- Fixed foot of a welding robot; carries the turning arm and brings its cables in. Datum: plinth top and the vertical turning axis.
- Plinth: four M16 anchors at ±190, ±190; Ø12 dowels at (150, 190) and (-150, -190).
- Turning reducer: fixed face Ø176 at height 92, nine M12 threads on Ø123, the first straight ahead, 10 mm pin at radius 62, 260° round. Its case turns: Ø199 from 98 up, Ø250 with its screw heads from 118 up.
- A Ø65 cable tube comes up the axis from below, held by four M4 on Ø76.
- Turntable underside: 167 high outside radius 236, 178 inside it, 150 within radius 131.
- A Ø36 sleeved stop pin hangs from the turntable at radius 164, 194° round when the arm points straight ahead, down to 105. It must be stopped 169° either way.
- Upright connector plate, 266 × 140, 302 behind the axis; eleven cables and hoses.
- Emergency stop: 4,900 N·m tilting. Spatter, dust.
- 300 a year.

The base never moves, so weight costs nothing in the drives, while the stop lug has to take a blow. That points to ductile iron. The cable room, ribs and rear box would be a long welding job; in sand one core forms them all.

Tilting over a corner, the worst way, pulls one anchor with 4,900 / (0.38 × √2) = 9.1 kN, easy for M16 through a 27 mm foot, spot-faced to 25. The foot is 434 square and relieved by 3 mm between four corner pads, so it stands on the milled pads and can't rock on its middle.

The deck is 12 mm thick on six 10 mm ribs and grows to 26 under the reducer, where the nine M12 bolts clamp. A well round the reducer leaves the turning case free. In it stands one 27 mm wide lug that the pin meets from both sides, which gives 169° each way. The rear box has walls of about 8 to 10 mm and a flange for the connector plate.

The model, in CadQuery:

```python
"""Base."""

import math
import cadquery as cq

WAYS = {"-X": (-1, 0, 0), "+Z": (0, 0, 1), "-Z": (0, 0, -1)}
PITCH = {3: 0.5, 4: 0.7, 5: 0.8, 6: 1.0, 8: 1.25, 10: 1.5, 12: 1.75, 14: 2.0, 16: 2.0}
TAP_DRILL = {3: 2.5, 4: 3.3, 5: 4.2, 6: 5.0, 8: 6.8, 10: 8.5, 12: 10.2, 14: 12.0, 16: 14.0}
CLEAR = {3: 3.4, 4: 4.5, 5: 5.5, 6: 6.6, 8: 9, 10: 11, 12: 13.5, 14: 15.5}
CENTRE = (0, 0)
DRAFT = 1  # on all castings
STOCK = 3  # on the machined faces of castings
LEAD = 0.5  # lead-in chamfer
DRILL_POINT, REAM_SPARE = 140, 0.5  # a reamed hole is drilled so much deeper
DOWEL = (10, 24)
ZERO_PIN = 6


def polar(r, angle, centre=CENTRE):
    return centre[0] + r * math.cos(math.radians(angle)), centre[1] + r * math.sin(math.radians(angle))


def ring(pcd, count, start=0, centre=CENTRE):
    return [polar(pcd / 2, start + k * 360 / count, centre) for k in range(count)]


def four(a, b, centre=CENTRE):
    return [(centre[0] + i * a, centre[1] + j * b) for i, j in ((1, 1), (-1, 1), (-1, -1), (1, -1))]


def plane(way, level, spot=CENTRE):
    if way[1] == "X":
        return cq.Plane((level, *spot), (0, 1, 0), WAYS[way])
    return cq.Plane((*spot, level), (1, 0, 0), WAYS[way])


def rise(height):
    """What the draft takes off over a height."""
    return height * math.tan(math.radians(DRAFT))


REDUCER_OUTPUT, REDUCER_BOLTS, REDUCER_DOWEL = 176, ring(123, 9), polar(62, 260)
SEAL_1 = (65, 80, 8)
PLUG_M, GREASE_WAY, GREASE_GROOVE = 10, 5, (14, 2)
FOOT, FOOT_TOP, FOOT_PAD, FOOT_RELIEF = 434, 27, 150, 3
ANCHOR_D, ANCHORS, FOOT_DOWEL_D, FOOT_DOWELS = 18, four(190, 190), 12, [(150, 190), (-150, -190)]  # for M16 anchors and two dowels
FOOT_LIFT_HOLES = four(128, 200)  # M12, for eyebolts while the base is handled alone, or a fork lift's brackets
DRUM_R, DRUM_TOP, LIP_R, LIP_TOP, WELL_R = 216, 153, 209, 164, 203
DECK, DECK_UNDER, DECK_SEAT, DECK_BOSS, RIB = 88, 76, 92, 66, 10
BOX_REAR, BOX_HALF, BOX_BOTTOM, BOX_WALL, BOX_FLANGE = -302, 135, 11, 8, 14
SHOULDER_HALF, SHOULDER_BLEND, SHOULDER_CORNER, FOOT_BLEND, CORE_PRINT = 160, 120, 22, 6, 30
WAIST_ZERO, ZERO_PAD = (-230, 0), LIP_TOP - 0.5
STOP_ANGLE = 14
STOP_LUG = (138, 27)
STOP_LUG_TOP = 135
BASE_EARTH = (-72, 0)
WAIST_DRAIN = polar(62, 100)  # old grease leaves the J1 reducer by a groove to here, and by a hose to the panel
FLOOR_COVER_SEAT = 8
FLOOR_COVER_SCREWS = ring(384, 6, 30)
TUBE_SCREWS = ring(76, 4, 45)
PANEL_Z = (BOX_BOTTOM + DRUM_TOP) / 2
PANEL_SCREWS = [*four(BOX_HALF - 9, 63, (0, PANEL_Z)), *four(42, 63, (0, PANEL_Z))]
ENTRY_CLAMP, ENTRY_HALF, ENTRY_HEIGHT = (-215, -200), 75, (26, DECK_UNDER - 6)  # the harness's sealed way out of the rear box
ENTRY_SCREWS = [(side * (ENTRY_HALF + 13), sum(ENTRY_HEIGHT) / 2) for side in (-1, 1)]

BLEND_Y = SHOULDER_HALF + SHOULDER_BLEND
BLEND_X = -math.sqrt((DRUM_R + SHOULDER_BLEND) ** 2 - BLEND_Y ** 2)
DRUM_OUTLINE = [(0, 0, DRUM_R), (BLEND_X, BLEND_Y + 0.3, -SHOULDER_BLEND),
                *((1 + SHOULDER_CORNER - FOOT / 2, side * (SHOULDER_HALF - SHOULDER_CORNER), SHOULDER_CORNER) for side in (1, -1)),
                (BLEND_X, -BLEND_Y - 0.3, -SHOULDER_BLEND)]


def turned(profile):
    """A body turned about z; a profile's point is (r, z) or (r, z, fillet)."""
    sketch = cq.Sketch().polygon([p[:2] for p in (*profile, profile[0])])
    for r, z, *fillet in profile:
        if fillet:
            sketch = sketch.reset().vertices(cq.NearestToPointSelector((r, z, 0))).fillet(fillet[0])
    return cq.Workplane("XZ").placeSketch(sketch.reset()).revolve(360, (0, 0, 0), (0, 1, 0))


def rod(d, start, end, spots=(CENTRE,)):
    return cq.Workplane("XY", origin=(0, 0, start)).pushPoints(list(spots)).circle(d / 2).extrude(end - start)


def block(x0, x1, y0, y1, z0, z1):
    return cq.Workplane("XY").box(x1 - x0, y1 - y0, z1 - z0, centered=False).translate((x0, y0, z0))


def rounded(length, width, r):
    return cq.Sketch().rect(length, width).vertices().fillet(r).reset()


def drafted(x0, x1, y0, y1, r, start, end, edge=0):
    """A block with round corners that narrows by the draft from start to end, where its edge may be rounded."""
    up = end > start
    body = (
        cq.Workplane(plane("+Z" if up else "-Z", start, ((x0 + x1) / 2, (y0 + y1) / 2)))
        .placeSketch(rounded(x1 - x0, y1 - y0, r))
        .extrude(abs(end - start), taper=DRAFT)
    )
    return body.faces(">Z" if up else "<Z").edges().fillet(edge) if edge else body


def cove(rounds, r):
    """The blend of radius r between a floor and a wall that stands on it with this outline; it runs out a little inside both."""
    normals = [math.degrees(math.atan2(b[1] - a[1], b[0] - a[0]) - math.acos((a[2] - b[2]) / math.dist(a[:2], b[:2])))
               for a, b in zip(rounds, rounds[1:] + rounds[:1])]
    start = polar(rounds[0][2], normals[-1])
    path = cq.Workplane("XY").moveTo(*start)
    for k, (x, y, size) in enumerate(rounds):
        first, last = normals[k - 1], normals[k]
        turn = (last - first) % 360 if size > 0 else -((first - last) % 360)
        begin, middle, end = (polar(size, first + turn * f, (x, y)) for f in (0, 0.5, 1))
        if k:
            path = path.lineTo(*begin)
        path = path.threePointArc(middle, end)
    path = path.close()

    sunk = r / 16
    return (
        cq.Workplane(cq.Plane((*start, 0), (*start, 0), (start[1], -start[0], 0)))
        .moveTo(r - sunk, -sunk)
        .threePointArc(polar(r, 225, (r - sunk, r - sunk)), (-sunk, r - sunk))
        .lineTo(-sunk, -sunk)
        .close()
        .sweep(path, transition="transformed")
    )


def shoulder_blend():
    """The hollow between the side of the rear shoulder and the drum."""
    x, y = BLEND_X, BLEND_Y
    r = SHOULDER_BLEND + 0.3 + rise(DRUM_TOP - FOOT_TOP)
    return (
        cq.Workplane("XY", origin=(0, 0, FOOT_TOP - 1))
        .polyline([(x, y), (x, y / 2), (x / 2, y / 2)])
        .close()
        .extrude(DRUM_TOP - FOOT_TOP - 3)
        .cut(cq.Workplane(obj=cq.Solid.makeCone(r - rise(DRUM_TOP), r, DRUM_TOP, cq.Vector(x, y, 0))))
    )


def base_skin():
    """With its machining stock; the rear box runs on past its face as the core's print."""
    half = FOOT / 2
    skin = drafted(-half, half, -half, half, 25, FOOT_TOP, FOOT_RELIEF)
    pad = FOOT_PAD / 2 - 1
    for x, y in four(*[(FOOT - FOOT_PAD) / 2] * 2):
        skin = skin.union(drafted(x - pad, x + pad, y - pad, y + pad, 23, FOOT_RELIEF, -STOCK))
    skin = skin.union(turned([(0, FOOT_TOP), (DRUM_R, FOOT_TOP), (DRUM_R - rise(DRUM_TOP - FOOT_TOP), DRUM_TOP, 2), (LIP_R + 0.3, DRUM_TOP),
                              (LIP_R, LIP_TOP), (0, LIP_TOP)]))
    for end in (BOX_BOTTOM, DRUM_TOP):
        skin = skin.union(drafted(BOX_REAR - CORE_PRINT, -120, -BOX_HALF, BOX_HALF, 6, FOOT_TOP, end, 3))
    skin = skin.union(drafted(-half + 1, -100, -SHOULDER_HALF, SHOULDER_HALF, SHOULDER_CORNER, FOOT_TOP, DRUM_TOP - 1, 3))
    skin = skin.union(drafted(-248, -180, -20, 20, 8, DRUM_TOP - 4, ZERO_PAD))
    blend = shoulder_blend()
    skin = skin.union(blend).union(blend.mirror("XZ"))
    inner = half - 0.2
    skin = skin.union(
        cove(DRUM_OUTLINE, FOOT_BLEND)
        .translate((0, 0, FOOT_TOP))
        .intersect(drafted(-inner, inner, -inner, inner, 24.8, FOOT_TOP - 1, DRUM_TOP))
    )
    pad = DECK_SEAT + 4 + STOCK
    skin = skin.cut(turned([(0, pad), (98, pad), (99, DECK, 4), (WELL_R - rise(LIP_TOP - DECK), DECK, 6), (WELL_R, LIP_TOP + 1), (0, LIP_TOP + 1)]))
    lug = drafted(STOP_LUG[0], WELL_R + 7, -STOP_LUG[1] / 2, STOP_LUG[1] / 2, 4, DECK - 1, STOP_LUG_TOP, 2)
    return skin.union(lug.rotate((0, 0, 0), (0, 0, 1), STOP_ANGLE))


def base_hollow():
    """The cable room under the deck, with six ribs and the bosses of the floor cover."""
    boss = DECK_BOSS - STOCK
    hollow = turned([(0, -CORE_PRINT), (WELL_R - rise(FOOT_TOP + CORE_PRINT), -CORE_PRINT), (WELL_R, FOOT_TOP),
                     (WELL_R - rise(DECK_UNDER - FOOT_TOP), DECK_UNDER, 6),
                     (81, DECK_UNDER, 4), (80, boss), (0, boss)])
    rib = drafted(76, WELL_R + 8, -RIB / 2, RIB / 2, 3, DECK_UNDER + 1, DECK_BOSS + 1)

    # the post's outline runs round two circles, of radius 10 at x = 192 and 14 at x = 206
    side = math.degrees(math.acos((10 - 14) / (206 - 192)))
    post = (
        cq.Workplane(plane("-Z", DECK_UNDER + 1))
        .moveTo(*polar(10, -side, (192, 0)))
        .lineTo(*polar(14, -side, (206, 0)))
        .threePointArc((220, 0), polar(14, side, (206, 0)))
        .lineTo(*polar(10, side, (192, 0)))
        .threePointArc((182, 0), polar(10, -side, (192, 0)))
        .close()
        .extrude(DECK_UNDER + 1 - FLOOR_COVER_SEAT - 0.5, taper=DRAFT)
        .union(cq.Workplane(plane("-Z", FLOOR_COVER_SEAT + 0.5, (192, 0))).circle(8).extrude(2.5, taper=DRAFT))
    )
    for tool in (rib, post):
        for k in range(6):
            hollow = hollow.cut(tool.rotate((0, 0, 0), (0, 0, 1), 30 + 60 * k))
    return hollow


def inside(wall, start, length):
    """The inside of the rear box, within a wall."""
    return (
        cq.Workplane("YZ", origin=(start, 0, PANEL_Z))
        .placeSketch(rounded(2 * (BOX_HALF - wall - 2), DRUM_TOP - BOX_BOTTOM - 2 * wall, 10))
        .extrude(length)
    )


def base_room():
    """The inside of the rear box and the room under the deck."""
    room = (
        inside(BOX_WALL, BOX_REAR + 18, 135)
        .cut(rod(2 * DRUM_R - 4, ENTRY_HEIGHT[1], LIP_TOP))
        .cut(rod(2 * WELL_R - 30, 0, LIP_TOP))
        .cut(block(ENTRY_CLAMP[0], 0, ENTRY_HALF, ENTRY_HALF + 100, 0, LIP_TOP))
        .cut(block(ENTRY_CLAMP[0], 0, -ENTRY_HALF - 100, -ENTRY_HALF, 0, LIP_TOP))
    )
    for z in (ENTRY_HEIGHT[0] - BOX_WALL, ENTRY_HEIGHT[1]):
        room = room.cut(block(ENTRY_CLAMP[0], 0, -ENTRY_HALF, ENTRY_HALF, z, z + BOX_WALL))  # sill and lintel of the harness clamp
    return (
        room.union(inside(BOX_FLANGE, BOX_REAR, 18))
        .union(block(BOX_REAR - CORE_PRINT - 5, BOX_REAR, -BOX_HALF - 5, BOX_HALF + 5, 0, LIP_TOP))
        .union(base_hollow())
    )


def bored(d, level, depth):
    """A round seat with a lead-in chamfer."""
    r = d / 2
    return turned([(0, level - depth), (r, level - depth), (r, level - LEAD), (r + LEAD, level), (r + LEAD, level + 1), (0, level + 1)])


def stepped(way, level, spots, d, depth, drill, drill_depth):
    """Holes of diameter d, drilled deeper with a smaller drill."""
    tip = drill / 2 / math.tan(math.radians(DRILL_POINT / 2))
    tool = turned([(0, 1), (0, -drill_depth - tip), (drill / 2, -drill_depth), (drill / 2, -depth), (d / 2, -depth), (d / 2, 1)]).val()
    return cq.Workplane(obj=cq.Compound.makeCompound([tool.moved(plane(way, level, spot).location) for spot in spots]))


def reamed(way, level, spot, d, depth):
    return stepped(way, level, [spot], d, depth, d - 0.2, depth + REAM_SPARE)


def tapped(way, level, spots, m, depth):
    return stepped(way, level, spots, m, depth, TAP_DRILL[m], depth + 2.5 * PITCH[m])


piece = base_skin().cut(base_room())

# machined from above
piece = (
    piece.cut(rod(204, DECK_SEAT + 4, DECK_SEAT + 4 + STOCK + 1))  # reducer pad
    .cut(bored(REDUCER_OUTPUT, DECK_SEAT + 4, 4))  # reducer seat
    .cut(bored(SEAL_1[0], DECK_SEAT, 30))  # cable tube seat
    .cut(rod(CLEAR[12], DECK_SEAT - 30, DECK_SEAT + 1, REDUCER_BOLTS))
    .cut(rod(36, FOOT_TOP - 2, FOOT_TOP + 1, ANCHORS))  # anchor seats
    .cut(
        cq.Workplane("XY", origin=(WAIST_DRAIN[0], WAIST_DRAIN[1] - 16, DECK_SEAT - GREASE_GROOVE[1]))
        .slot2D(32 + GREASE_GROOVE[0], GREASE_GROOVE[0], 90)
        .extrude(GREASE_GROOVE[1] + 1)
    )
    .cut(reamed("+Z", DECK_SEAT, REDUCER_DOWEL, DOWEL[0], DOWEL[1] / 2 + 0.5))
    .cut(reamed("+Z", ZERO_PAD, WAIST_ZERO, ZERO_PIN, 12))
)

# machined from below
piece = (
    piece.cut(block(-FOOT / 2 - 5, FOOT / 2 + 5, -FOOT / 2 - 5, FOOT / 2 + 5, -STOCK - 1, 0))  # feet
    .cut(rod(166, DECK_BOSS - STOCK - 1, DECK_BOSS))  # bolt face
    .cut(rod(ANCHOR_D, -1, FOOT_TOP + 1, ANCHORS))
    .cut(rod(FOOT_DOWEL_D, -1, FOOT_TOP + 1, FOOT_DOWELS))
    .cut(rod(12, -1, FOOT_TOP + 4, FOOT_LIFT_HOLES))
    .cut(rod(GREASE_WAY, DECK_BOSS - 1, DECK_SEAT, [WAIST_DRAIN]))
    .cut(tapped("-Z", DECK_BOSS, [WAIST_DRAIN], PLUG_M, 12))  # drain fitting
    .cut(tapped("-Z", DECK_BOSS, TUBE_SCREWS, 4, 10))
    .cut(tapped("-Z", DECK_BOSS, [BASE_EARTH], 5, 10))
    .cut(rod(20, FLOOR_COVER_SEAT - 3, FLOOR_COVER_SEAT, FLOOR_COVER_SCREWS))  # cover seats
    .cut(tapped("-Z", FLOOR_COVER_SEAT, FLOOR_COVER_SCREWS, 5, 10))
)

# machined from the rear
piece = (
    piece.cut(tapped("-X", BOX_REAR, PANEL_SCREWS, 5, 10))
    .cut(tapped("-X", ENTRY_CLAMP[0], ENTRY_SCREWS, 5, 13))  # harness clamp screws
)

result = piece
```
